Ten times a year we need the outer half of a portal's rear foot, which also carries that portal's controller. With the datum over the rail's centre, on top of the rail block where the foot sits (y toward the bed, z up), it draws 20 mm tubes at x ±26, y -35 against the foot's face at y -34.5, which has screw holes at x ±43, z 12 and 32; a 20 mm drive plate, back at y -60.5, swings up to 1.5° on a 6 × 35 shoulder screw (M5) at x -41, z -18, under a 30 N spring from z 12 to 23 at x 16, y -66.5, and a 42 mm pinion turns at x 0, z -11. The 92 × 184 mm board, holes at ±41 and ±87, stands with its back at y -68 about z 150, warm and with plugs along its edges and two more at x -27 and -12, z 164; above it hang cords of 10 and 4 mm at x 8 and -24, y -74.6, and a slider passes at y -50.

The board has to stand on a foot that already holds tubes and a drive, and a separate plate would need its own joint there. I print both as one PA12 piece.

The lower part is a 19.5 mm clamp that leaves a 1 mm slit to the foot. It has a lug with a reamed 5.97 mm seat for the shoulder screw, a shelf with a spring pocket, and a block that ends the swing at 1.5°.

From it rises a plate 8 mm thick. Its near face at y -55 stays 5 mm clear of the slider. Four bosses hold the board 5 mm off the plate, and six slim posts behind its long edges take the push of the plugs there. Nothing stands behind the two inner plugs, over the window, so they go in before the board is screwed on. A 60 × 148 mm window lets air to the board's back, and a slot below passes cables to the foot.

Above the board, the plate ends in a jaw. Its grooves are 0.4 mm under the cords' diameters, so that a screwed-on grip bites.

The part in FreeCAD (millimetres):

```python
"""Board carrier. The rear foot's cap, with the plate that carries the controller and the inner jaw of the cord grip. Here z counts from the floor: the brief's z 0 is at 110."""

import math
import FreeCAD as App
import Part
from FreeCAD import Vector

Y, Z = Vector(0, 1, 0), Vector(0, 0, 1)
SIDES = (-1, 1)
P = 45
FOOT_H = 20
BASE_TOP = FOOT_H + P
SHAFT_Z = BASE_TOP + 25
BLOCK_TOP = SHAFT_Z + 20
MODULE = 1
RACK_SIDE = 15
PINION_TEETH = 40
PINION_R = MODULE * PINION_TEETH / 2
PINION_Z = BASE_TOP + RACK_SIDE - MODULE + PINION_R
PRESS = 0.03  # the printed seat is reamed so much under the nominal 6 mm, to the size of the screw's shoulder, which takes out the play; the screw's thread holds it
RUN_OUT = 0.35  # the groove at a seat's floor that drill and reamer run out into, in widths of the floor
HALF = 50
TUBE_D = 20
TUBE_X = 26
TUBE_Y = -35
CAP_Y, SLIT = -55, 1
CAP_BACK = TUBE_Y - SLIT / 2
FOOT_TOP = 152
FOOT_SCREWS = [(x, z) for x in (-43, 43) for z in (122, 142)]
X_MOTOR_Y, X_PLATE_T = -66.5, 6
SWING_PIVOT, SWING_LIFT, SWING_T, SWING_HALF, SWING_Z = (-41, 92), 1.5, 20, 26, (PINION_Z - 20, 124)  # the X motor's plate
SWING_Y, SWING_PLAY = X_MOTOR_Y + X_PLATE_T, 0.2
SHOULDER_D = 6
SHOULDER_L = 35
MESH_SPRING_X, SHELF_X, SHELF_Y = 16, 31, -73  # the spring presses 42 N into the mesh, which holds 60 N of drive without lifting
SPRING_D = 7.5
SPRING_L = 11
SPRING_POCKET = 2
BOARD_T = 1.6
CONTROL_W, CONTROL_H, CONTROL_Y, CONTROL_Z = 92, 184, -68, 260
CONTROL_HOLES = [(x, y) for x in (-41, 41) for y in (-87, 87)]
CONTROL_POSTS = [(x, y) for x in (-43.5, 43.5) for y in (-45, 0, 45)]  # behind the board's long edges, against the push of the plugs there
SOCKETS = {"usb": (-24, 92), "supply": (8, 85)}
CORDS, CORD_RISE = {"supply": 10, "usb": 4}, BOARD_T + 5
GRIP_X, GRIP_Y, GRIP_Z, GRIP_T = (-33, 17), CONTROL_Y - CORD_RISE, (380, 392), 8


def block(xs, ys, zs):
    return Part.makeBox(*(abs(b - a) for a, b in (xs, ys, zs)), Vector(min(xs), min(ys), min(zs)))


def bosses(d, spots, way, length):
    return [Part.makeCylinder(d / 2, length, Vector(at), way) for at in spots]


def holes(part, d, mouths, way, depth, lead_in=0):
    part = part.cut(bosses(d, mouths, way, depth))
    if lead_in:
        part = part.cut([Part.makeCone(d / 2 + lead_in, d / 2, lead_in, Vector(at), way) for at in mouths])
    return part


def run_out(size, behind):
    return max(round(RUN_OUT * (size - behind), 1), 0)


def seats(part, rows):
    """Reamed seats: rows of (size, mouths, way, depth, the bore that goes on behind). A groove at the floor lets the tools run out."""
    for size, mouths, way, depth, behind in rows:
        part = holes(part, size, mouths, way, depth, 0.5)
        groove = run_out(size, behind)
        if groove:
            part = holes(part, size + 0.6, [Vector(at) + way * (depth - groove) for at in mouths], way, groove)
    return part


TUBES = [(s * TUBE_X, TUBE_Y) for s in SIDES]
PILOT = {2.2: 1.7, 2.9: 2.3, 4.2: 3.3}  # for thread-forming screws
CAP_SEATS = [(SHOULDER_D - PRESS, [(SWING_PIVOT[0], SWING_Y + SWING_PLAY, SWING_PIVOT[1])], Y, SHOULDER_L - SWING_T - 2 * SWING_PLAY, 4.3)]
MESH_SPRING_Z = SWING_Z[1] - SPRING_POCKET
SHELF_Z = MESH_SPRING_Z + SPRING_L - SPRING_POCKET
PINION_TIP_R = PINION_R + MODULE


def foot_cap():
    """The half that draws both tubes into a foot. The X motor's plate swings on its lug; its shelf seats the spring, and stops the plate before the teeth can jump."""
    (x, z), lift = SWING_PIVOT, math.radians(SWING_LIFT)
    stop = z + (SWING_HALF - x) * math.sin(lift) + (SWING_Z[1] - z) * math.cos(lift)
    face = block((-HALF, HALF), (CAP_Y, CAP_BACK), (BLOCK_TOP, FOOT_TOP))
    face = face.makeFillet(4, [e for e in face.Edges if e.BoundBox.YLength > 1 and abs(e.CenterOfMass.z - FOOT_TOP) < 0.01])
    lug = block((-HALF, 2 * x + HALF), (SWING_Y + SWING_PLAY, CAP_BACK), (z - 8, BLOCK_TOP + 4))
    lug = lug.makeFillet(4, [e for e in lug.Edges if e.BoundBox.YLength > 1 and abs(e.CenterOfMass.z - (z - 8)) < 0.01])
    cap = face.fuse([
        lug,
        block((-SHELF_X, SHELF_X), (SHELF_Y, CAP_Y), (SHELF_Z, FOOT_TOP)),
        block((SWING_HALF - 4, SHELF_X), (SHELF_Y, CAP_Y), (stop, SHELF_Z)),
    ]).removeSplitter()
    cap = holes(cap, SPRING_D + 0.5, [(MESH_SPRING_X, X_MOTOR_Y, SHELF_Z)], Z, SPRING_POCKET)
    cap = holes(cap, 2 * PINION_TIP_R + 4, [(0, CAP_Y, PINION_Z)], Y, CAP_BACK - CAP_Y)
    cap = holes(cap, TUBE_D, [(u, v, FOOT_TOP) for u, v in TUBES], -Z, FOOT_TOP - BLOCK_TOP, 0.5)
    cap = holes(cap, 4.5, [(u, CAP_Y, v) for u, v in FOOT_SCREWS], Y, CAP_BACK - CAP_Y)
    cap = holes(cap, 4.3, [(x, CAP_BACK, z)], -Y, CAP_BACK - SWING_Y)
    return seats(cap, CAP_SEATS)


CABLE_PORT_Z = FOOT_TOP + 9
GRIP_SCREW = (sum(GRIP_X) / 2, GRIP_Y - GRIP_T, sum(GRIP_Z) / 2)


def cord_grooves(part):
    """A little under the cords, so that the grip bites."""
    for name, d in CORDS.items():
        part = holes(part, d - 0.4, [(SOCKETS[name][0], GRIP_Y, GRIP_Z[0])], Z, GRIP_Z[1] - GRIP_Z[0])
    return part


def slot(width, height, z, y, depth):
    """A slot along x, centred on x 0, that runs from y toward -y."""
    r = height / 2
    a = width / 2 - r
    wire = Part.Wire([
        Part.LineSegment(Vector(-a, y, z - r), Vector(a, y, z - r)).toShape(),
        Part.Arc(Vector(a, y, z - r), Vector(a + r, y, z), Vector(a, y, z + r)).toShape(),
        Part.LineSegment(Vector(a, y, z + r), Vector(-a, y, z + r)).toShape(),
        Part.Arc(Vector(-a, y, z + r), Vector(-a - r, y, z), Vector(-a, y, z - r)).toShape(),
    ])
    return Part.Face(wire).extrude(Y * -depth)


top, back, half, neck = CONTROL_Z + CONTROL_H / 2, CAP_Y - 8, CONTROL_W / 2, SHELF_X

outline = [(-neck, FOOT_TOP - 6), (neck, FOOT_TOP - 6), (neck, FOOT_TOP), (half, FOOT_TOP + 12), (half, top), (GRIP_X[1], GRIP_Z[0]), (GRIP_X[1], GRIP_Z[1]),
           (GRIP_X[0], GRIP_Z[1]), (GRIP_X[0], GRIP_Z[0]), (-half, top), (-half, FOOT_TOP + 12), (-neck, FOOT_TOP)]
points = [Vector(x, CAP_Y, z) for x, z in outline]
plate = Part.Face(Part.makePolygon(points + points[:1])).extrude(Y * (back - CAP_Y))
plate = plate.makeFillet(4, [e for e in plate.Edges if e.BoundBox.YLength > 1 and abs(e.CenterOfMass.z - top) < 1])
plate = plate.cut(slot(30, 14, CABLE_PORT_Z, CAP_Y, CAP_Y - back))
window_w, window_h = CONTROL_W - 32, CONTROL_H - 36
window = block((-window_w / 2, window_w / 2), (back, CAP_Y), (CONTROL_Z + 4 - window_h / 2, CONTROL_Z + 4 + window_h / 2))
window = window.makeFillet(10, [e for e in window.Edges if e.BoundBox.YLength > 1])
plate = plate.cut(window)  # air for the board's back

carrier = foot_cap().fuse(plate).removeSplitter()
carrier = carrier.fuse(bosses(8, [(x, back, CONTROL_Z + z) for x, z in CONTROL_HOLES], -Y, back - CONTROL_Y))
carrier = carrier.fuse(bosses(4.5, [(x, back, CONTROL_Z + z) for x, z in CONTROL_POSTS], -Y, back - CONTROL_Y))
carrier = holes(carrier, PILOT[2.9], [(x, CONTROL_Y, CONTROL_Z + z) for x, z in CONTROL_HOLES], Y, CAP_Y - CONTROL_Y)
carrier = carrier.fuse(block(GRIP_X, (GRIP_Y, back), GRIP_Z)).removeSplitter()
carrier = cord_grooves(carrier)
carrier = holes(carrier, PILOT[4.2], [GRIP_SCREW], Y, GRIP_T + 13)

result = carrier.removeSplitter()
Part.show(result)
```
